Please design the ring on which our oil diffusion vacuum pump stands. The pump weighs 330 kg with oil.

Heights are from the ground, angles anticlockwise from the outlet, seen from above.

- Above: the steel boiler plate's rim, 670 across with a 1 mm chamfer. Its underside lies at 81 and runs near 230 °C.
- Inside: round insulation, 646 across, and a bottom cover, 656 across. Both must pass in from below.
- Between the cover at 10 and the insulation at 43 lie live 400 V terminals. This room needs air, let out at the back between 65° and 175°, but no finger of 12 mm may get in.
- At 50° and height 27 an M20 conduit fitting enters from outside. Its thread is 10 long and takes a 3 mm lock nut inside.

The shop floor is dusty. We build 60 a year and have no press dies.

The ring has to carry 330 kg and close off a hot, live room, with no dies to form it. I laser cut a strip of S235 with all its holes, roll it and weld one seam.

It is 670 outside, flush with the boiler plate's rim, so the rim's chamfer becomes the groove for the weld. With a 4 mm wall, 3 mm of the edge still bears on the plate: 3,240 N ÷ 6,270 mm² = 0.5 MPa. Load therefore doesn't decide the wall. The conduit fitting limits it from above, and 4 mm leaves thread enough for the lock nut. The bore is 662, which clears the bottom cover by 3 mm all round.

The height is 81. The conduit's hole is 20.5, at 50° and 27 up. At the same height, 26 vents of 8 mm run from 70° to 170°. A 12 mm finger can't enter them, and 15 mm of steel is left between neighbours.

With these alone, the room would have a way out for air but none in: the ring stands flat on the floor, and they all lie at one height. So the strip has 26 more vents of 8 mm at height 15, from 190° to 290°. They start at 11, just above the cover and off the dusty floor, and lie 12 mm below the outlets, so that warm air leaves at the back and cool air follows.

The part in CadQuery (millimetres):

```python
"""Skirt."""

import cadquery as cq

SHELL_R = 325
SKIRT_R, SKIRT_T, SKIRT_H = 335, 4, 81
GLAND_HOLE = 20.5
ENTRY_AT = 50
ENTRY_Z = 27
VENT_D = 8
VENT_AT = range(70, 171, 4)
INTAKE_AT = range(190, 291, 4)
INTAKE_Z = 15  # just above the bottom cover, and below the outlets


def radial(angle, d, z=ENTRY_Z):
    """A rod pointing outward through the skirt wall."""
    return (
        cq.Workplane("YZ", origin=(SHELL_R, 0, z))
        .circle(d / 2)
        .extrude(SKIRT_R - SHELL_R + 1)
        .rotate((0, 0, 0), (0, 0, 1), angle)
    )


result = (
    cq.Workplane("XY")
    .circle(SKIRT_R)
    .circle(SKIRT_R - SKIRT_T)
    .extrude(SKIRT_H)
    .cut(radial(ENTRY_AT, GLAND_HOLE))  # cable entry
)
for a in VENT_AT:
    result = result.cut(radial(a, VENT_D))
for a in INTAKE_AT:
    result = result.cut(radial(a, VENT_D, INTAKE_Z))
```
